Design the piston for a 6.00 mm air cylinder with a 20 mm stroke. Two work side by side in each slide, so 400 are needed a year. Distances run rearwards from the ring magnet that it clamps.

- At 0: it clamps a 5.5 mm ring magnet. An M2 stud stands 2.9 mm out of it.
- At 5.7 mm: when parked, it rests on a polyurethane washer, 5 mm outside and 2.5 mm inside.
- Seal: one stock O-ring, 4.2 x 1 mm, with low drag.
- Air enters from the side near the parked piston's rear end and must get underneath it.
- The piston must be held from the rear while another part is tightened on the rod's far end.
- Load: 20 N at 0.7 MPa, in dry air, greased.

Brass C360 turns cleanly, runs well against a hard bore and does not disturb the magnet's field. The lands are 5.9 mm, so they stay 0.05 mm off the bore when centred.

The seal groove has a 4.32 mm root. It leaves 0.84 mm for a 1 mm cord, which is about 15 % squeeze after the ring has stretched. More would add drag. The groove is 1.3 mm wide, so the squeezed cord has room to spread.

The M2 thread is 3.6 mm deep and blind, so no air leaks along the stud. Behind the lands a 5 mm tail matches the washer it lands on and lets air in around it. A slot 1 mm wide and 0.6 mm deep across the tail does two jobs: it takes a driver, and it lets air under the seated piston so that the stroke can start. The lands, groove and thread are cut in one chucking, which keeps them concentric.

CAD program (build123d, mm):

```python
"""Piston."""

from math import radians, tan
from build123d import *

PITCH = {1.6: 0.35, 2: 0.4, 2.5: 0.45, 3: 0.5, 4: 0.7}  # ISO 261 coarse
DRILL_POINT = 140
LEAD_IN = 0.3
SEAT_D = 7
PISTON_D, PISTON_L, PISTON_LAND, PISTON_TAIL_D, PISTON_THREAD = 5.9, 5.7, 4.2, 5, 3.6
PISTON_SLOT_W, PISTON_SLOT_DEPTH = 1, 0.6  # takes a driver, and lets the air under the seated piston
PISTON_ROOT_D, PISTON_GROOVE_AT, PISTON_GROOVE_W = 4.32, 1.4, 1.3  # squeezes an O-ring 4.2 x 1 (ISO 3601-1 tolerances) by 15 %
PX = (1, 0, 0)
PY = (0, 1, 0)
NZ = (0, 0, -1)
DOWN, UP = (Align.CENTER, Align.CENTER, Align.MAX), (Align.CENTER, Align.CENTER, Align.MIN)


def facing(way, point, turn=0):
    """A place whose z points that way."""
    return Location(Plane(point, x_dir=PY if way[0] else PX, z_dir=way)) * Rot(0, 0, turn)


def on(way, points, frame=Location()):
    """Places for holes in a face that looks that way."""
    return Locations(*(frame * facing(way, p) for p in points))


def point_length(d):
    return d / 2 / tan(radians(DRILL_POINT / 2))


def tap_drill(size):
    return round(size - PITCH[size], 2)


def tap_drill_depth(size, thread):
    return round(thread + 1.5 * PITCH[size] + 0.1, 1)


def flat_hole(d, depth):
    Cylinder(d / 2, depth, align=DOWN, mode=Mode.SUBTRACT)


def drilled(d, depth):
    flat_hole(d, depth)
    with Locations((0, 0, -depth)):
        Cone(0, d / 2, point_length(d), align=DOWN, mode=Mode.SUBTRACT)


def tapped(size, thread):
    flat_hole(size, thread)
    drilled(tap_drill(size), tap_drill_depth(size, thread))


def block(x, y, z, mode=Mode.ADD):
    with Locations((min(x), min(y), min(z))):
        Box(abs(x[1] - x[0]), abs(y[1] - y[0]), abs(z[1] - z[0]), align=Align.MIN, mode=mode)


def outline(plane, corners):
    """A sketch through corners (u, v) or (u, v, radius)."""
    with BuildSketch(plane) as sketch:
        Polygon(*(c[:2] for c in corners), align=None)
        for u, v, radius in (c for c in corners if len(c) == 3):
            fillet(sketch.vertices().sort_by_distance((u, v, 0))[0], radius)
    return sketch.sketch


def turned(profile, bore=0):
    """Revolves an outside profile of (diameter, z) about Z."""
    corners = [(bore / 2, profile[0][1]), *((d / 2, z) for d, z in profile), (bore / 2, profile[-1][1])]
    revolve(outline(Plane.XZ, corners), Axis.Z)


def grooved(d, z, width):
    with Locations((0, 0, z)):
        Cylinder(SEAT_D, width, align=UP, mode=Mode.SUBTRACT)
        Cylinder(d / 2, width, align=UP)


def stepped(*steps, edge=LEAD_IN):
    """A profile from (diameter, z from, z to) steps, chamfered at both ends."""
    profile = [corner for d, z0, z1 in steps for corner in ((d, z0), (d, z1))]
    (d0, z0), (d1, z1) = profile[0], profile[-1]
    return [(d0 - 2 * edge, z0), (d0, z0 + edge), *profile[1:-1], (d1, z1 - edge), (d1 - 2 * edge, z1)]


PISTON_PROFILE = stepped((PISTON_D, 0, PISTON_LAND), (PISTON_TAIL_D, PISTON_LAND, PISTON_L))

with BuildPart() as piston:
    turned(PISTON_PROFILE)
    grooved(PISTON_ROOT_D, PISTON_GROOVE_AT, PISTON_GROOVE_W)
    with on(NZ, [(0, 0, 0)]):
        tapped(2, PISTON_THREAD)
    block((-PISTON_D, PISTON_D), (-PISTON_SLOT_W / 2, PISTON_SLOT_W / 2), (PISTON_L - PISTON_SLOT_DEPTH, PISTON_L), Mode.SUBTRACT)

result = piston.part
```
